In a drone's camera gimbal this arm is turned by the roll motor and carries the tilt motor. Datum: centre of the roll motor's output face; z ahead along the roll axis, x to the side, mm.

- Both motors: 34 across, 13 long, four M2.5 on a 19 circle.
- Tilt motor: axis at z 58, back face at x 26.5, output toward the roll axis. Behind it: 13 x 2 spigot, 8 mm shaft tail. Its own wires leave that face 12.6 ahead of the axis, with a plug that needs a way of 8 x 3 to the circuit board.
- A 29 mm round circuit board sits 6 behind that face, on two M2 at ±11.5; a snap-in cap covers it.
- Four wires, under 1 mm each, run from the roll shaft to this board.
- Roll stop: a fixed 3 mm pin, 19.5 off the axis, opposite the arm and 40° below level. Travel ±42°.
- The arm holds a like pin 19.5 aft of the tilt axis.
- Camera corners sweep 50 round the tilt axis.
- A round lid, 26 across and 1 thick, lies flush in the arm over the screws to the roll motor.
- Load 7 N; stiffness matters most.
- 50 a year.

The load is small, so stiffness decides. The arm is one piece, milled from aluminium 6061-T6, with no joint between the two motor seats.

A disc 34 mm across sits on the roll motor. The camera's corners come within 8 mm of that motor's face, so the disc is 7 mm thick and its screw heads are sunk. A bar 18 mm wide and 7 thick bends forward from it, with a 22 mm outside radius. Even across its thin side, with the rounded edges and the wires' groove taken off, 7 x 58 / 130 gives about 3 MPa.

Behind the tilt motor a cup, 34 mm outside and 30 inside, shelters the circuit board. It has a groove for the cap and a notch to pry the cap off.

The wires lie in a groove 3 mm wide, open along one flank, so they are laid in and not threaded. Two lugs on the disc meet the roll pin. An ear on the cup holds the pressed tilt pin.

CAD program (CadQuery, mm):

```python
"""Roll arm. From the roll motor's output out and forward to the tilt motor's cup."""

import math
import cadquery as cq

PIN_D = 3
LEAD_IN, PRESS = 0.3, 0.02  # chamfer at a seat's mouth, interference of a pressed seat
M25_CLEAR = 2.8
PLAY = 0.3
ROLL_X, TILT_X, TILT_Y = -168, -239, -26.5  # axes, and the motors' back faces; each axis passes through the centre of all that it turns
DRUM_D, DRUM_L, DRUM_PCD = 34, 13, 19  # 2804 gimbal motor: four M2.5 on a 19 circle at each face
DRUM_TAIL = 8
DRUM_PILOT = (13, 2)
MAGNET = (11, 5)
ARM_T, ARM_EDGE, EDGE_TIP, BLEND, CUP_BLEND, RUN_OUT = 7, 2, 0.5, 2.5, 3.5, (18.5, 19)  # the rounded edges end so far from the axes of disc and cup
REACH, DROP, GAP = -TILT_Y, ROLL_X - DRUM_L - TILT_X, 7
WIDE, INSIDE, OUTSIDE, WEB = 18, 15, 22, 8
CUP_D, CUP_L = 34, 27.5
LEAD_GROOVE = 3
LEAD_FLOOR = 1
LEAD_POCKET = (6, 4.5, 13)
LEAD_START = 12
LEAD_END = 12
END_STOPS = {"roll": (130, (-42, 42)), "tilt": (0, (-137, 47))}
STOP_PIN_R = 19.5
STOP_PIN_SEAT = 6
STOP_EAR = 7
STOP_LUG = 4
PHASE_WAY = (-12.6, 3, 8)
HEAD_SINK_D = 5.2
ROTOR_GRIP = 4
BOARD_POST_D = 5
RIB_BLEND = 2.2
CUP_BORE = 30
CUP_FLOOR = 2.5
LID_D = 26
LID_T = 1
SNAP_GROOVE = (7.4, 9.7)
SNAP_DEEP = 0.75
PRY_NOTCH = (6, 1)
JOINT_BOARD_SCREW = 11.5
ENCODER_DIE = 0.5
JOINT_BOARD_Z = DRUM_TAIL - MAGNET[1] / 2 + ENCODER_DIE

NEAR, FAR = REACH + GAP, REACH + GAP + ARM_T
# The back face of the motor that the arm carries; x points along the bar.
SEAT = cq.Location(cq.Plane(origin=(REACH, 0, DROP), xDir=(0, 0, -1), normal=(-1, 0, 0)))


def polar(r, angle):
    return r * math.cos(math.radians(angle)), r * math.sin(math.radians(angle))


def turned(*profile):
    """A solid of revolution about z from (radius, height) corners."""
    return cq.Workplane("XZ").polyline(profile).close().revolve(360, (0, 0, 0), (0, 1, 0))


def rod(d, z0, z1, places=((0, 0),)):
    """Cylinders between two heights: bosses when added, holes when subtracted."""
    return cq.Workplane("XY", origin=(0, 0, z0)).pushPoints(places).circle(d / 2).extrude(z1 - z0)


def at_seat(part):
    return cq.Workplane(obj=part.val().moved(SEAT))


DRUM_SCREWS = [polar(DRUM_PCD / 2, 45 + 90 * k) for k in range(4)]
BOARD_SCREWS = [(0, JOINT_BOARD_SCREW), (0, -JOINT_BOARD_SCREW)]


def motor_seat(pilot, screw_hole):
    """Holes for a motor's spigot, screws and plug, and for the screws of the joint board behind it"""
    r, (x, length, width) = pilot / 2, PHASE_WAY
    return (
        turned((0, -CUP_FLOOR), (r, -CUP_FLOOR), (r, -LEAD_IN), (r + LEAD_IN, 0), (0, 0))
        .union(cq.Workplane("XY").center(x, 0).slot2D(width, length, 90).extrude(-CUP_FLOOR))
        .union(rod(screw_hole, -JOINT_BOARD_Z, 0, BOARD_SCREWS))
        .union(rod(M25_CLEAR, -CUP_FLOOR, 0, DRUM_SCREWS))
    )


def stop_pin_at(joint):
    return polar(STOP_PIN_R, END_STOPS[joint][0])


def stop_lugs(joint, turn=0):
    """Angles of the two lugs that meet a joint's pin"""
    pin, (least, most) = END_STOPS[joint]
    half = math.degrees(math.asin((STOP_LUG + PIN_D) / 2 / STOP_PIN_R))
    return [pin - most - half + turn, pin - least + half + turn]


def hub(d, lugs=(), ear=None, bar=None):
    """A disc with the lugs that meet a stop pin or the ear that holds one, and with the start of a bar along x: its length, width and blend."""
    def at_root(edge):
        c = edge.Center()
        return abs(math.hypot(c.x, c.y) - d / 2) < 1e-4 and abs(c.y) > 1e-4

    def at_bar(edge):
        c = edge.Center()
        return at_root(edge) and c.x > 0 and abs(abs(c.y) - bar[1] / 2) < 1e-4

    part = rod(d, 0, ARM_T)
    for angle in lugs:
        part = part.union(
            cq.Workplane("XY")
            .transformed(rotate=(0, 0, angle))
            .center(STOP_PIN_R / 2, 0)
            .slot2D(STOP_PIN_R + STOP_LUG, STOP_LUG)
            .extrude(ARM_T)
        )
    if ear:
        part = part.union(rod(STOP_EAR, 0, ARM_T, [ear]))
    if lugs or ear:
        part = part.edges("|Z").filter(at_root).fillet(CUP_BLEND if ear else BLEND)
    if bar:
        part = part.union(cq.Workplane("XY").box(bar[0], bar[1], ARM_T, centered=(False, True, False)))
        part = part.edges("|Z").filter(at_bar).fillet(bar[2])
    return part


def cup_floor():
    """The bore, less two ribs for the joint board"""
    deep = JOINT_BOARD_Z - CUP_FLOOR
    ribs = (
        cq.Workplane("XY", origin=(0, 0, -JOINT_BOARD_Z))
        .pushPoints([(x, 1.5 * y) for x, y in BOARD_SCREWS])
        .slot2D(JOINT_BOARD_SCREW + BOARD_POST_D, BOARD_POST_D, 90)
        .extrude(deep)
    )
    return (
        rod(CUP_BORE, -JOINT_BOARD_Z, -CUP_FLOOR)
        .cut(ribs)
        .edges("|Z")
        .filter(lambda e: abs(e.Center().y) > JOINT_BOARD_SCREW + 1)
        .fillet(RIB_BLEND)
    )


def along_the_bar(y, inside, start, end):
    """A way round the arm's bend, seen from the flank: so far inside its outer faces, from a distance off the disc's axis to one off the cup's."""
    x, z, radius = FAR - OUTSIDE, OUTSIDE, OUTSIDE - inside
    angle = -math.degrees(math.acos(max(0, start - x) / radius))
    first, middle, last = [(x + dx, z + dz) for dx, dz in (polar(radius, angle), polar(radius, angle / 2), (radius, 0))]
    way = cq.Workplane("XZ", origin=(0, y, 0)).moveTo(start, first[1])
    if start < x:
        way = way.lineTo(*first)
    return way.threePointArc(middle, last).lineTo(last[0], DROP - end)


def rounded_edge(inside):
    """What is taken off one of the bar's edges; the rounding runs out short of disc and cup"""
    start, end = [run_out + ARM_EDGE + EDGE_TIP for run_out in RUN_OUT]

    def slot(r, deep):
        return along_the_bar(-WIDE / 2, inside, start, end).offset2D(r).extrude(-deep)

    rim = slot(EDGE_TIP + ARM_EDGE + 0.5, ARM_EDGE + 1).cut(slot(EDGE_TIP, ARM_EDGE + 1))
    mouth = rim.faces("<Y").val().innerWires()[0].Edges()
    rim = rim.newObject(mouth).fillet(ARM_EDGE)
    return slot(EDGE_TIP + ARM_EDGE, ARM_EDGE).cut(rim)


# The bar
bend_x = FAR - OUTSIDE
part = (
    cq.Workplane("XZ")
    .moveTo(0, 0)
    .lineTo(bend_x, 0)
    .threePointArc((bend_x + polar(OUTSIDE, -45)[0], OUTSIDE + polar(OUTSIDE, -45)[1]), (FAR, OUTSIDE))
    .lineTo(FAR, DROP)
    .lineTo(NEAR, DROP)
    .lineTo(NEAR, OUTSIDE)
    .threePointArc((bend_x + polar(INSIDE, -45)[0], OUTSIDE + polar(INSIDE, -45)[1]), (bend_x, ARM_T))
    .lineTo(0, ARM_T)
    .close()
    .extrude(WIDE / 2, both=True)
)
for inside in (-EDGE_TIP, ARM_T + EDGE_TIP):
    edge = rounded_edge(inside)
    part = part.cut(edge).cut(edge.mirror("XZ"))

# The disc on the roll motor and the cup of the tilt motor
part = part.union(hub(DRUM_D, lugs=stop_lugs("roll", 90), bar=(RUN_OUT[0], WIDE, WEB)))
part = part.union(at_seat(rod(CUP_D, -CUP_L, 0)))
part = part.union(at_seat(hub(CUP_D, bar=(RUN_OUT[1], WIDE, CUP_BLEND)).translate((0, 0, -GAP - ARM_T))))

# The ear holds the stop pin of the motor on this cup.
part = part.union(at_seat(hub(CUP_D, ear=stop_pin_at("tilt")).translate((0, 0, -GAP))))

# The bore, with the groove that the cap snaps into and a notch to pry the cap off
r = CUP_BORE / 2
groove_in, groove_out = [z - CUP_L for z in SNAP_GROOVE]
notch_w, notch_deep = PRY_NOTCH
bore = turned(
    (0, -JOINT_BOARD_Z), (r, -JOINT_BOARD_Z), (r, groove_out), (r + SNAP_DEEP, groove_out), (r + SNAP_DEEP, groove_in), (r, groove_in),
    (r, LEAD_IN - CUP_L), (r + LEAD_IN, -CUP_L), (0, -CUP_L),
)
notch = cq.Workplane("XY", origin=(0, 0, -CUP_L)).box(CUP_D, notch_w, notch_deep, centered=(False, True, False))
stop_pin = rod(PIN_D - PRESS, -STOP_PIN_SEAT - 0.5, 0, [stop_pin_at("tilt")])
for holes in (bore, notch, cup_floor(), motor_seat(DRUM_PILOT[0], 2), stop_pin):
    part = part.cut(at_seat(holes))

# Sunk holes for the screws of the roll motor's output face, which lies at z = 0.
part = part.cut(rod(M25_CLEAR, 0, ARM_T, DRUM_SCREWS)).cut(rod(HEAD_SINK_D, ROTOR_GRIP, ARM_T, DRUM_SCREWS))

# the lead comes out of the shaft into this pocket
pocket_w, pocket_deep, pocket_end = LEAD_POCKET
part = part.cut(cq.Workplane("XY").center(pocket_end / 2, 0).slot2D(pocket_end + pocket_w, pocket_w).extrude(pocket_deep))

# The lead's groove
part = part.cut(along_the_bar(-LEAD_FLOOR, ARM_T / 2, LEAD_START, LEAD_END).offset2D(LEAD_GROOVE / 2).extrude(CUP_D))

part = part.cut(rod(LID_D + 2 * PLAY, ARM_T - LID_T, ARM_T))

result = part
```
